Hoses reach the moving carriage of a sprue picker through a corrugated conduit. Its end needs a firm holder on top of the carriage.

Coordinates are (x, y) in mm from the arm's axis, seen from above:
- seat: the top of a wall from x = −50 to −34, with M5 threads at (−42, 0) and (−42, 16);
- conduit gland: upright at (−30, 82), thread M32 × 1.5 and 11 long, with a 6 mm nut that is 38 across flats;
- an air cylinder, 30 across, stands at (−2, 42), with tubes tied round it. Stay at least 8 mm away.

The conduit follows every stroke, and sooner or later someone will pull on it with 150 N, up or down. It must not stay bent. One per machine, 600 machines a year.

Seat and gland face the same way, so a flat plate joins them with no bend. It is laser cut and painted.

The weak point is the screw nearer the gland. The seat allows a neck of only 15.5 mm, and the 5.5 mm hole leaves 10. A pull of 150 N at 66 mm is 9.9 N m. With 5 mm of thickness the section modulus is 10 × 5² / 6 = 42 mm³, so the stress is about 240 MPa. That would just bend S235, so the plate is S355. Thicker plate would also work, but the gland's 11 mm thread has to hold plate and 6 mm nut: 5 + 6 uses all of it.

Round the 32.5 mm hole the plate is 46 wide, which carries the nut's corners. Between neck and gland the edge keeps to the left, more than 10 mm from the cylinder.

The model, in FreeCAD:

```python
"""Conduit holder."""

import math

import FreeCAD as App
import Part
from FreeCAD import Vector

HOLDER_SCREWS = [(-42, 0), (-42, 16)]
GLAND_AT, HOLDER_T = (-30, 82), 5
CLEAR = {3: 3.4, 4: 4.5, 5: 5.5, 6: 6.6, 8: 9, 10: 11}


def outline(*corners):
    """A face through corners (x, y, radius)."""
    points = [Vector(x, y, 0) for x, y, radius in corners]
    arcs = []
    for i, (x, y, radius) in enumerate(corners):
        p = points[i]
        back = (points[i - 1] - p).normalize()
        ahead = (points[(i + 1) % len(points)] - p).normalize()
        half = back.getAngle(ahead) / 2
        setback = radius / math.tan(half)
        middle = (back + ahead).normalize() * (radius / math.sin(half) - radius)
        arcs.append((p + back * setback, p + middle, p + ahead * setback))

    edges = []
    for i, (start, middle, end) in enumerate(arcs):
        edges.append(Part.LineSegment(arcs[i - 1][2], start).toShape())
        edges.append(Part.Arc(start, middle, end).toShape())
    return Part.Face(Part.Wire(edges))


x, y = GLAND_AT
holder = outline(
    (-50, -8, 4),
    (-34.5, -8, 4),
    (-34.5, 24, 6),
    (-28, 56, 6),
    (x + 23, y - 14, 10),
    (x + 23, y + 23, 20),
    (x - 23, y + 23, 20),
    (x - 23, 50, 20),
    (-50, 24, 20),
).extrude(Vector(0, 0, HOLDER_T))

holder = holder.cut(Part.makeCylinder(32.5 / 2, HOLDER_T, Vector(x, y, 0)))
for sx, sy in HOLDER_SCREWS:
    holder = holder.cut(Part.makeCylinder(CLEAR[5] / 2, HOLDER_T, Vector(sx, sy, 0)))

result = holder
Part.show(result)
```
